Each foreleg of a sitting plush puppy is sewn from two facing panels and then filled. Design one of them, to its stitch line.

- The root is sewn to a flat on the torso, 51 mm wide and 47 mm high. The root seam leans 12 degrees from square to the limb.
- The second panel meets this one along the limb's upright middle plane.
- About 147 cm³ of loose polyester fibre is blown in through the root.
- The limb hangs forward freely, has no joint, and should end in a full, rounded paw no more than 95 mm from the root.
- Seams must hold the 70 N pull of EN 71-1.
- It is hugged and chewed.
- Both forelegs use the same pair, so 200,000 a year are needed.

With no joint inside, the panel alone decides how the leg looks once fibre presses it out. I use white plush with a knitted backing, 1 mm with its pile laid flat, and cut it on a steel-rule die. At 200,000 a year the die repeats the outline far better than shears.

The sewn shape starts 48 mm wide and 44 mm high at the root, 1.5 mm inside the torso's flat all round, so the seam lands on flat cloth. It swells to 54 by 56 mm about 51 mm out, which makes the paw, and closes in a round end at 80 mm. The middle line sinks 11 mm on the way, so the leg droops a little.

The program draws the panel as the fibre rounds it, and also lays it out flat for the die. Over the paw the cloth runs some 87 mm from seam to seam, while the sewn edges lie only 56 mm apart, so a die made to the sewn outline would cut it 31 mm too narrow. Laid flat, each long edge would run some 61 mm from there to the tip, against 44 mm sewn. Two darts at the paw, one above and one below, take out those 17 mm; each is 21.5 mm deep from the stitch line. With 6 mm of seam allowance all round, also along the darts, the die cuts a piece of about 110 by 102 mm. The layout leaves out the stretch of the knit, so a leg is to be sewn from panels cut by hand, and filled, before the die is made.

All of the long edge lies in one plane. The facing panel is therefore the exact mirror image, and the two edges have the same length when they are sewn. Once sewn, the root edge leans by the 12 degrees that the torso asks for; laid out flat it is a shallow curve, not a straight cut at that angle. The 70 N on the seams is to be tested.

CAD program (build123d, mm):

```python
"""Foreleg right panel."""

import math
from bisect import bisect
from functools import cache
from itertools import accumulate
from build123d import *

CLOTH = 1  # knitted backing with its pile laid flat
SEAM_ALLOWANCE = 6  # cut with the panel and turned inside; the sewn panel is drawn to its stitch line
LIMBS = {
    "arm": ((46, -45, 127), 33, 0, [(0, 0, 12, 22, 24, 2), (12, 2, 4, 25, 26, 2), (29, 0, -8, 27, 26, 2), (51, -4, -12, 28, 27, 2.1),
                                    (67, -8, -12, 24, 23, 2.1), (76, -10, -12, 14, 13, 2), (80, -11, -12, 2, 2, 2)]),
    # Thigh, crease at the ankle, and a foot whose sole slants from the heel out to the upturned toe
    "leg": ((63, -44, 33), 34, 19, [(0, 0, -8, 29, 26, 2.2), (12, -1, -7, 30, 28.5, 2.2), (23, -2, -8, 30, 27.5, 2.2), (31, -2, -9, 29, 25, 2.2),
                                    (37, 1, -10, 33, 27, 2.2), (49, 5, -12, 38, 30, 2.2), (61, 6, -15, 40, 30.5, 2.2), (71, 5.5, -19, 37, 27.5, 2.2),
                                    (78, 4, -21, 29, 20, 2.1), (81.5, 3, -21, 15, 10, 2), (83, 3, -21, 3, 2, 2)]),
    "tail": ((0, 51, 34), 180, 0, [(0, 0, -4, 12, 12, 2), (12, 2, 18, 12, 12, 2), (25, 9, 38, 11, 11, 2), (34, 18, 48, 8, 8, 2),
                                   (38, 23, 50, 2, 2, 2)]),
}
# Darts, hidden in the pile: x and y of the tip from the flat panel's middle, and the way out to its edge in degrees
DARTS = {"arm": [(18, 8, 35), (16, -16, -50)]}
DART_L, DART_W = 21.5, 17  # from the tip to the stitch line, and the width there
Z = Vector(0, 0, 1)


def resample(rows, count, metric=(0, 1, 2)):
    """Rows at even steps along smooth curves through the given ones."""
    steps = [math.dist([a[i] for i in metric], [b[i] for i in metric]) for a, b in zip(rows, rows[1:])]
    rates = [[(v - u) / h for u, v in zip(a, b)] for a, b, h in zip(rows, rows[1:], steps)]
    slopes = [[(p * k + q * h) / (h + k) if p and q else 0 for p, q in zip(a, b)] for a, b, h, k in zip(rates, rates[1:], steps, steps[1:])]
    slopes = [[2 * r - s for r, s in zip(rates[0], slopes[0])], *slopes, [2 * r - s for r, s in zip(rates[-1], slopes[-1])]]
    run, out = [0, *accumulate(steps)], []
    for i in range(count):
        s = run[-1] * i / (count - 1)
        k = min(bisect(run, s) - 1, len(steps) - 1)
        t, h = (s - run[k]) / steps[k], steps[k]
        out.append([(1 + 2 * t) * (1 - t) ** 2 * a + t * (1 - t) ** 2 * h * p + t * t * (3 - 2 * t) * b + t * t * (t - 1) * h * q
                    for a, b, p, q in zip(rows[k], rows[k + 1], slopes[k], slopes[k + 1])])
    return out


def arch(fullness):
    """Half a unit superellipse, from (1, 0) over (0, 1) to (-1, 0)."""
    turns = [(math.cos(k * math.pi / 300), math.sin(k * math.pi / 300)) for k in range(301)]
    return [(c / (r := (abs(c) ** fullness + abs(s) ** fullness) ** (1 / fullness)), s / r) for c, s in turns]


def spaced(points, count):
    """count + 1 points at even steps along a fine polyline."""
    run = [0, *accumulate(math.dist(a, b) for a, b in zip(points, points[1:]))]
    spots = [(min(bisect(run, s := run[-1] * k / count) - 1, len(points) - 2), s) for k in range(count + 1)]
    return [Vector(points[i]) + (Vector(points[i + 1]) - Vector(points[i])) * ((s - run[i]) / (run[i + 1] - run[i])) for i, s in spots]


def inset(net, depth, up):
    """The net moved inward by depth. up: the way from its seam plane to its crown."""
    out = []
    for i, row in enumerate(net):
        before, after = net[max(i - 1, 0)], net[min(i + 1, len(net) - 1)]
        across = [up, *(b - a for a, b in zip(row, row[2:])), -up]
        out.append([way.cross(b - a).normalized() for way, a, b in zip(across, before, after)])
    sign = math.copysign(depth, out[len(net) // 2][len(net[0]) // 2].dot(up))
    return [[p - n * sign for p, n in zip(row, normals)] for row, normals in zip(net, out)]


def curves(net, up, depth=0, past=0):
    """A spline along each row, depth under the surface, its ends reaching past the seam by past."""
    rows = inset(net, depth, up) if depth else [list(row) for row in net]
    for end in (0, -1):
        square = (net[end][-1] - net[end][0]).cross(up).normalized()
        rows[end] = [p + square * (rows[end][0] - p).dot(square) for p in rows[end]]
    out = []
    for row in rows:
        reach = min(past, 1.3 * (row[1] - row[0]).length)
        step = (row[1] - row[0]).length + reach
        points = [row[0] - up * reach, *row[1:-1], row[-1] - up * reach]
        out.append(Edge.make_spline(points, [up * step, -up * step], parameters=list(range(len(row))), scale=False))
    return out


def lofted(net, up, depth=0, past=0, cups=None):
    """The solid between a net and its seam, which is flat or cupped."""
    wires = []
    for k, curve in enumerate(curves(net, up, depth, past)):
        a, b = curve @ 0, curve @ 1
        seam = Edge.make_spline([b, (a + b) / 2 + up * cups[k], a], parameters=[0, 1, 2]) if cups else Edge.make_line(b, a)
        wires.append(Wire([curve, seam]))
    return Solid.make_loft(wires)


@cache
def limb_net(name):
    """Points on one half of a limb: x along it, y up, z across."""
    rows = LIMBS[name][3]
    lean = math.radians(rows[0][2])
    rows = [(-2 * math.cos(lean), -2 * math.sin(lean), *rows[0][2:]), *rows]
    return [spaced([(reach - high * u * math.sin(math.radians(tilt)), rise + high * u * math.cos(math.radians(tilt)), wide * v) for u, v in arch(fullness)], 14)
            for reach, rise, tilt, high, wide, fullness in resample(rows, 40 if name == "leg" else 22, (0, 1, 3))]


def beyond_root(name):
    """All that lies on the limb's side of its root seam."""
    return Solid.make_box(200, 200, 200, Plane(Rot(0, 0, LIMBS[name][3][0][2]) * Pos(0, -100, -100)))


@cache
def limb_panel(name, hand):
    """One of the two panels of a limb; both limbs of a pair take the same two."""
    if hand < 0:
        return mirror(limb_panel(name, 1), Plane.XY)
    with BuildPart() as panel:
        add(lofted(limb_net(name), Z))
        add(lofted(limb_net(name), Z, CLOTH, 1), mode=Mode.SUBTRACT)
        add(beyond_root(name), mode=Mode.INTERSECT)
    return panel.part


def widened(points, more):
    """The corners of an anticlockwise outline, moved outward."""
    ways = [(Vector(b) - Vector(a)).normalized().cross(Z) for a, b in zip(points, points[1:] + points[:1])]
    return [Vector(p) + (a + b) * (more / (1 + a.dot(b))) for p, a, b in zip(points, ways[-1:] + ways, ways)]


def flat_net(name):
    """The limb's net laid out flat: the crown keeps its length, and each row is unrolled to both sides of it."""
    lean, (first, *rest) = math.radians(LIMBS[name][3][0][2]), limb_net(name)
    net = [[p + Vector(2 * math.cos(lean), 2 * math.sin(lean), 0) for p in first], *rest]  # starts at the root seam
    out, stretch, middle = [], 0, len(first) // 2
    for before, row in zip(net[:1] + net, net):
        step = row[middle] - before[middle]
        stretch += math.hypot(step.X, step.Z) - step.X
        girth = [0, *accumulate(math.hypot(b.Y - a.Y, b.Z - a.Z) for a, b in zip(row, row[1:]))]
        out.append([(p.X + stretch, row[middle].Y + girth[middle] - g) for p, g in zip(row, girth)])
    return out


def flat_panel(name):
    """What the die cuts: the flat panel with its seam allowance, notched at the darts."""
    net = flat_net(name)
    outline = [*net[0], *[row[-1] for row in net[1:]], *[row[0] for row in net[:0:-1]]]
    xs, ys = zip(*outline)
    middle = Vector((min(xs) + max(xs)) / 2, (min(ys) + max(ys)) / 2, 0)
    half = math.degrees(math.atan(DART_W / 2 / DART_L))
    with BuildSketch() as panel:
        Polygon(*widened(outline, SEAM_ALLOWANCE), align=None)
        for x, y, way in DARTS[name]:
            out = Vector(1, 0, 0).rotate(Axis.Z, way)
            start = middle + Vector(x, y, 0) + out * (SEAM_ALLOWANCE / math.sin(math.radians(half)))  # leaves the allowance along both legs
            Polygon(start, start + out.rotate(Axis.Z, -half) * DART_L, start + out.rotate(Axis.Z, half) * DART_L, align=None, mode=Mode.SUBTRACT)
    return panel.sketch


die = flat_panel("arm")  # the outline that the die is made to
result = limb_panel('arm', 1)  # the panel as it is sewn and filled
```
